The front caster of a robot vacuum swivels about an upright stem, and that stem is your part. Heights are from the floor.

The caster's plastic fork has a bore of 4.94 from height 27 up to 33.5, and must turn with the stem. Above it the chassis has a plain bore from 36.1 to 47, in which the stem turns; it narrows from 5.4 at its foot to 5.15 at the top. The fork's hub reaches up to 36; under load it bears on the chassis round the foot of that bore, so the stem carries no thrust. A standard E-clip for a 4 mm groove lies on top of the chassis and keeps the caster from falling out when the robot is lifted. Under the fork's bore runs a roller of 26 diameter; its axle is at height 13, 9 mm behind the swivel axis.

The caster carries 10 N. Against a sill, the drive wheels can push it with about 20 N at axle height. Wet floors are normal. We need 100,000 a year.

Bending decides little here. At the lower end of the chassis bore, the sill gives 20 × 23 = 460 N mm and the load on its trail 10 × 9 = 90. On a 5 mm shank that is 550 / 12.3 = 45 MPa, easy for plain low-carbon steel. So I cold head it from wire, the cheap way to make a headed pin at 100,000 a year, and zinc plate it against the wet.

The head is 8 across and bears on the underside of the fork's bore at 27. It is only 1.6 thick, because the roller passes just below: its edge clears the roller by about 0.5.

The shank is 5 in diameter and knurled where the fork grips it. It runs on smooth through the chassis to height 50, with a chamfered tip. The groove for the clip is 4 in diameter and 0.75 wide, and starts 0.1 above the chassis, so the caster turns freely but can't drop.

The part in build123d (millimetres):

```python
"""Caster stem. Knurled in the fork; the groove takes an E-clip."""

import math
from build123d import *

DRAFT = 1.0
LEAD_IN = 0.3
CASTER_D = 26
STEM_TOP = 47
STEM_D = 5
STEM_FOOT, STEM_HEAD, STEM_END, STEM_GROOVE = CASTER_D + 1, (8, 1.6), STEM_TOP + 3, (4, STEM_TOP + 0.1, STEM_TOP + 0.85)


def circle(d, *centres):
    with BuildSketch() as sketch:
        with Locations(*(centres or [(0, 0)])):
            Circle(d / 2)
    return sketch.sketch


def ring(outside, inside, *centres):
    return circle(outside, *centres) - circle(inside, *centres)


def polygon(corners, r=0):
    """Corners are (x, y) or (x, y, radius); r rounds those that have no radius of their own."""
    points = [tuple(c[:2]) for c in corners]
    area = sum(a[0] * b[1] - b[0] * a[1] for a, b in zip(points, points[1:] + points[:1]))
    with BuildSketch() as sketch:
        Polygon(*(points if area > 0 else points[::-1]), align=None)
        for corner in corners:
            if radius := corner[2] if len(corner) > 2 else r:
                fillet(sketch.vertices().sort_by_distance((*corner[:2], 0))[0], radius)
    return sketch.sketch


def prism(sketch, z0, z1, draft=DRAFT):
    """The sketch at z0, extruded to z1; it narrows on the way by the draft."""
    way, solids = (0, 0, math.copysign(1, z1 - z0)), []
    for face in sketch.faces():
        solid = extrude(Pos(0, 0, z0) * face, abs(z1 - z0), dir=way, mode=Mode.PRIVATE).solid()
        if draft:
            walls = [f for f in solid.faces() if f.bounding_box().size.Z > 1e-3]
            solid = solid.draft(walls, Plane((0, 0, z0), z_dir=way), draft)
        solids.append(solid)
    return Part(solids)


def turned(profile, at=(0, 0)):
    """A profile of (radius, z) or (radius, z, fillet), revolved about an upright axis."""
    return Pos(*at) * revolve(Plane.XZ * polygon(profile), Axis.Z, mode=Mode.PRIVATE)


def pocket(sketch, z0, z1, draft=DRAFT):
    cut(prism(sketch, z0, z1, draft))


def pierce(sketch, z0, z1):
    pocket(sketch, z0, z1, 0)


def cut(solid):
    add(solid, mode=Mode.SUBTRACT)


def stem_profile():
    r, head, under = STEM_D / 2, STEM_HEAD[0] / 2, STEM_FOOT - STEM_HEAD[1]
    return [(0, under), (head - LEAD_IN, under), (head, under + LEAD_IN), (head, STEM_FOOT), (r, STEM_FOOT), (r, STEM_END - 0.4), (r - 0.4, STEM_END), (0, STEM_END)]


with BuildPart() as stem:
    add(turned(stem_profile()))
    pierce(ring(STEM_D + 1, STEM_GROOVE[0]), *STEM_GROOVE[1:])

result = stem.part
```
